Once a 2.8 kg battery pack has been slid into a service robot's base, this part keeps it from sliding out again; staff remove it with hand tools, and 1,000 are needed a year. It bears on the flat rear faces of two posts, each 16 mm wide, with M4 threads 151 mm apart, and the same holes take the 8 mm studs of two door spacers, 7 mm across flats, which need 5 mm of thread in the posts. Measured from the line of the holes, the pack's end reaches from 47 mm below to 23 mm above and lies 0.5 mm in front of the posts' faces, its leads come out 18 mm or more below, and a jolt of 3 g with the robot on its back puts 82 N on the part's middle.

The job is a short beam across two posts that comes off easily, so a flat strip is enough. I cut it by laser from 3 mm 5052 aluminium and tumble it, because hands reach past it.

The spacers' studs are 8 mm long and need 5 mm in the posts, which leaves exactly 3 mm for the strip. Two 4.5 mm holes, 151 mm apart, let the studs through, so the spacers clamp the strip and no extra screws are needed.

At 24 mm wide it ends 12 mm below the holes, 6 mm clear of the leads. With 82 N in the middle the moment is 82 × 151/4 = 3,100 N mm. Over a section modulus of 36 mm³ that is 86 MPa, under half the yield of this alloy.

The length of 167 mm ends flush with the posts' outer sides, and the corners have a 5 mm radius.

The part in build123d (millimetres):

```python
"""Battery bar."""

from build123d import *

SIDES = (1, -1)
CLEAR = {2.2: 2.5, 2.9: 3.4, 3: 3.4, 3.5: 4, 4: 4.5, 5: 5.5, 6: 6.6, 10: 11}  # clearance holes by screw
SHEET = 3
BATTERY_W = 134
BATTERY_PLAY = 0.5
POST_S = 16
BAR_Y = (BATTERY_W + POST_S) / 2 + BATTERY_PLAY


def holes(points, d):
    """Round holes in the sketch at hand."""
    with Locations(*points):
        Circle(d / 2, mode=Mode.SUBTRACT)


with BuildPart() as bar:
    with BuildSketch():
        RectangleRounded(2 * BAR_Y + POST_S, 24, 5)
        holes([(side * BAR_Y, 0) for side in SIDES], CLEAR[4])
    extrude(amount=SHEET)

result = bar.part
```
